When its latch lets go, the cap of a drinking lid must swing up and back through 200 degrees by itself, and still be pressed against its stop there. Take the hinge pin's axis as datum; the pin is 3 mm thick.

There is 14.5 mm of room along the pin between the cap's knuckles. With the cap shut, the lid offers a ledge 2.75 mm below the axis, from 2.3 to 3.7 mm in front of it. The cap offers a face 2.75 mm above the axis, from about 3.5 to 5.2 mm in front at the ends of that room. The cap weighs about 20 g, with its centre 43 mm from the axis. Juice and washing water get in.

Lifting the cap takes 0.2 N x 43 mm, about 9 Nmm. A torsion spring round the pin fits the room, bent from 0.7 mm stainless 301 spring wire.

With the cap shut it has 17.5 turns of 4.8 mm mean diameter. Its rate is 185,000 x 0.7⁴ / (64 x 4.8 x 17.5) = 8.3 Nmm per radian, so the 200 degrees alone make 29 Nmm with the cap shut. That stresses the wire to about 860 MPa, and the preload left at the stop adds to it. A preload of 70 degrees leaves 10 Nmm there, enough to hold the cap back however the lid is tipped. With the cap shut the spring then gives 39 Nmm, at about 1160 MPa, some 60% of such wire's tensile strength. So many turns keep the rate low, yet the push still falls to a quarter over the long swing.

With the cap shut, the half turn brings both legs out to the front, one under the axis on the ledge and one above it on the cap. They are 5.5 mm long and reach past both faces. Closing winds the coil tighter; even then its bore is 4.1 mm, clear of the pin. The turns are pitched at 0.78 mm, which winding closes to 0.75 mm, so they hardly rub, and the coil is 13.8 mm long.

The program draws the spring in its free shape, to which it is bent: 16.75 turns of 5.0 mm mean diameter, with the cap's leg turned 270 degrees from where it lies with the cap shut, the way the cap opens. Those are the 200 degrees of the swing and the 70 of preload. Bent to the shape that it has with the cap shut, it would be slack there and would not lift the cap.

The part in CadQuery (millimetres):

```python
"""Cap spring in its free shape; with the cap shut it is wound 270 degrees tighter. Z is the hinge pin's axis, -Y the front and -X up."""

import cadquery as cq

COIL_R, COIL_WIRE, COIL_PITCH, COIL_TURNS, COIL_LEG = 2.5, 0.7, 0.78, 16.75, 5.5

length = COIL_PITCH * COIL_TURNS
coil = cq.Wire.makeHelix(COIL_PITCH, length, COIL_R).Edges()[0]
start, start_dir = coil.startPoint(), coil.tangentAt(0)
end, end_dir = coil.endPoint(), coil.tangentAt(1)
leg_start = start - start_dir * COIL_LEG
leg_end = end + end_dir * COIL_LEG

wire = cq.Wire.assembleEdges(
    [
        cq.Edge.makeLine(leg_start, start),
        coil,
        cq.Edge.makeLine(end, leg_end),
    ]
)

result = (
    cq.Workplane(cq.Plane(origin=leg_start, xDir=(1, 0, 0), normal=start_dir))
    .circle(COIL_WIRE / 2)
    .sweep(cq.Workplane(obj=wire), transition="transformed")
)
```
